- Holds the driven end of a ball screw, takes its thrust both ways and carries two end-stop buffers.
- Datum: screw axis. The base's two seats lie 6.5 mm below it, outside a trough of 26 mm radius. A 4 mm dowel stands 5 mm out of each seat, 30 mm from the middle. Each seat has two M5 threads, 36 mm from the middle, 6.5 mm before and behind the dowel along the axis.
- Bearings: two 7001, 28 mm outside, 16 wide together, put in from the motor side and clamped by a separate cap there, on four M4 screws 17.5 to each side of the axis and 6.5 above and below it. A 16.5 mm spacer passes out on the carriage side.
- Buffers: M4 studs 10 long, on the carriage side, 22.5 to each side and 24 above the axis.
- The nut's four M5 screw heads approach that face, on a 38 mm circle at 45°.
- A cover rests 31.5 above the axis on two M3 screws, 12.75 to each side.
- Loads: 2.1 kN peak thrust; in a run-in 3.4 kN on the bearings and 6.4 kN on the buffer pair.
- One in each of 600 slides a year.

The bearings' axis has to sit true to the seats and dowels. One block of 6061-T6 carries them all, milled, bored and anodised black.

- The seats are only 6.5 mm below the axis, so the block bridges the trough. A belly of 22.5 mm radius hangs into it and leaves 8.5 mm of metal under the 28 mm bore.
- The bore is 20.5 deep and ends at a lip 4.5 thick. The lip holds the outer rings, and its 23 mm hole lets the spacer through.
- A buffer push of 6.4 kN acts 30.5 mm above the seats and tips the block. Four M5 screws, in rows 13 mm apart over the 25 mm length, hold it; the rear pair sees about 4.7 kN a screw.
- Four reliefs, 10 mm across and 3 deep, give the nut's screw heads more room before metal meets.
- The top stands 31.5 above the axis as the cover's seat.

CAD program (CadQuery, mm):

```python
"""Fixed block.

x runs from the block's middle, away from the motor. Heights are measured from the base's underside, so the screw axis lies at z = 40.5."""

import math
import cadquery as cq

PITCH = {3: 0.5, 4: 0.7, 5: 0.8, 6: 1.0}
CLEAR = {3: 3.4, 4: 4.5, 5: 5.5, 6: 6.6}
COUNTERBORE = {3: 6, 4: 8, 5: 9.5, 6: 11}
DRILL_PAST = 2
REAM_STOCK = 0.2
DRILL_POINT = 0.3  # height of a 118 degree point, in diameters
LEAD_IN = 0.5  # chamfer at bores
MOUTH = 0.3  # chamfer at small holes
DOWEL_L = 12
DOWEL_IN = 7
DOWEL_SLIP = 4.03  # hole in the part that is set on a dowel
DOWEL_SOCKET = DOWEL_L - DOWEL_IN + 1
AXIS_Z = 40.5
SEAT_Z = 34  # the base's seats, on which the block stands
COVER_SCREW_Y = 12.75
SUPPORT_TOP = 72
COVER_TAP = 8.5
NUT_PCD = 38
NUT_SCREWS = [(NUT_PCD / 2 * math.cos(a), AXIS_Z + NUT_PCD / 2 * math.sin(a)) for a in map(math.radians, (45, 135, 225, 315))]
FIXED_L = 25
EAR_W, EAR_Z, TOWER_W = 86, 52, 60
BELLY_R, BELLY_FILLET = 22.5, 4.5
EAR_SCREW_Y = 36
EAR_DOWEL_Y = 30
EAR_SINK = 7
FIXED_SCREWS = [(x, s * EAR_SCREW_Y) for x in (-6.5, 6.5) for s in (-1, 1)]  # M5
FIXED_DOWELS = [(0, s * EAR_DOWEL_Y) for s in (-1, 1)]
THRUST_D = 28
LIP_T, LIP_D = 4.5, 23
SEAT_DEEP = FIXED_L - LIP_T
CAP_SCREWS = [(a * 17.5, b * 6.5) for a in (-1, 1) for b in (-1, 1)]  # M4, about the axis
CAP_TAP = 8.5
BUFFER_TAP = 11.5
BUFFERS = [(-22.5, 64.5), (22.5, 64.5)]
RELIEF_D, RELIEF_DEEP = 10, 3  # room in the fixed block for the heads of the nut's screws


def top(z):
    """A face that looks up."""
    return cq.Workplane("XY", origin=(0, 0, z))


def under(z):
    """A face that looks down."""
    return cq.Workplane(cq.Plane(origin=(0, 0, z), xDir=(1, 0, 0), normal=(0, 0, -1)))


def front(x):
    """A face that looks toward the motor, with its origin on the screw axis."""
    return cq.Workplane(cq.Plane(origin=(x, 0, AXIS_Z), xDir=(0, -1, 0), normal=(-1, 0, 0)))


def back(x):
    """A face that looks away from the motor."""
    return cq.Workplane("YZ", origin=(x, 0, 0))


def turned(profile):
    """A round cutter that points down from the origin; the profile is in (radius, z)."""
    return cq.Workplane("XZ").polyline(profile).close().revolve(360, (0, 0), (0, 1)).val()


def tapped(size, depth):
    r = (size - PITCH[size]) / 2
    end = depth + DRILL_PAST
    return turned([
        (0, 0),
        (size / 2, 0),
        (size / 2, -depth),
        (r, -depth),
        (r, -end),
        (0, -end - DRILL_POINT * 2 * r),
    ])


def reamed(d, depth, past=DRILL_PAST):
    r = (round(d) - REAM_STOCK) / 2
    end = depth + past
    return turned([
        (0, 0),
        (d / 2 + MOUTH, 0),
        (d / 2, -MOUTH),
        (d / 2, -depth),
        (r, -depth),
        (r, -end),
        (0, -end - DRILL_POINT * 2 * r),
    ])


def at(face, points, cutter):
    """The cutter, set at each of the points on a face."""
    return face.pushPoints(points).eachpoint(lambda loc: cutter.moved(loc), True)


def support_body(length, screws, dowels):
    """A bridge with a belly that hangs into the trough."""
    upright = (True, True, False)
    belly_y = math.sqrt(BELLY_R**2 - (AXIS_Z - SEAT_Z) ** 2)
    support = (
        top(SEAT_Z)
        .box(length, EAR_W, EAR_Z - SEAT_Z, centered=upright)
        .union(top(SEAT_Z).box(length, TOWER_W, SUPPORT_TOP - SEAT_Z, centered=upright))
        .union(cq.Workplane("YZ", origin=(0, 0, AXIS_Z)).circle(BELLY_R).extrude(length / 2, both=True))
        .edges("|X")
        .edges(cq.selectors.BoxSelector((-1, -belly_y - 0.1, SEAT_Z - 0.1), (1, belly_y + 0.1, SEAT_Z + 0.1)))
        .fillet(BELLY_FILLET)
    )
    return (
        support.copyWorkplane(top(EAR_Z))
        .pushPoints(screws)
        .cboreHole(CLEAR[5], COUNTERBORE[5], EAR_SINK, EAR_Z - SEAT_Z)
        .cut(at(under(SEAT_Z), dowels, reamed(DOWEL_SLIP, DOWEL_SOCKET)))
        .cut(at(top(SUPPORT_TOP), [(0, -COVER_SCREW_Y), (0, COVER_SCREW_Y)], tapped(3, COVER_TAP)))
    )


# H7 for two 7001 bearings, against a lip
bore = turned([
    (0, 0),
    (THRUST_D / 2 + LEAD_IN, 0),
    (THRUST_D / 2, -LEAD_IN),
    (THRUST_D / 2, -SEAT_DEEP),
    (LIP_D / 2, -SEAT_DEEP),
    (LIP_D / 2, -FIXED_L),
    (0, -FIXED_L),
])

block = (
    support_body(FIXED_L, FIXED_SCREWS, FIXED_DOWELS)
    .cut(at(front(-FIXED_L / 2), [(0, 0)], bore))
    .cut(at(front(-FIXED_L / 2), CAP_SCREWS, tapped(4, CAP_TAP)))
    .cut(at(back(FIXED_L / 2), BUFFERS, tapped(4, BUFFER_TAP)))
    .copyWorkplane(back(FIXED_L / 2))
    .pushPoints(NUT_SCREWS)
    .hole(RELIEF_D, RELIEF_DEEP)
)

result = block
```
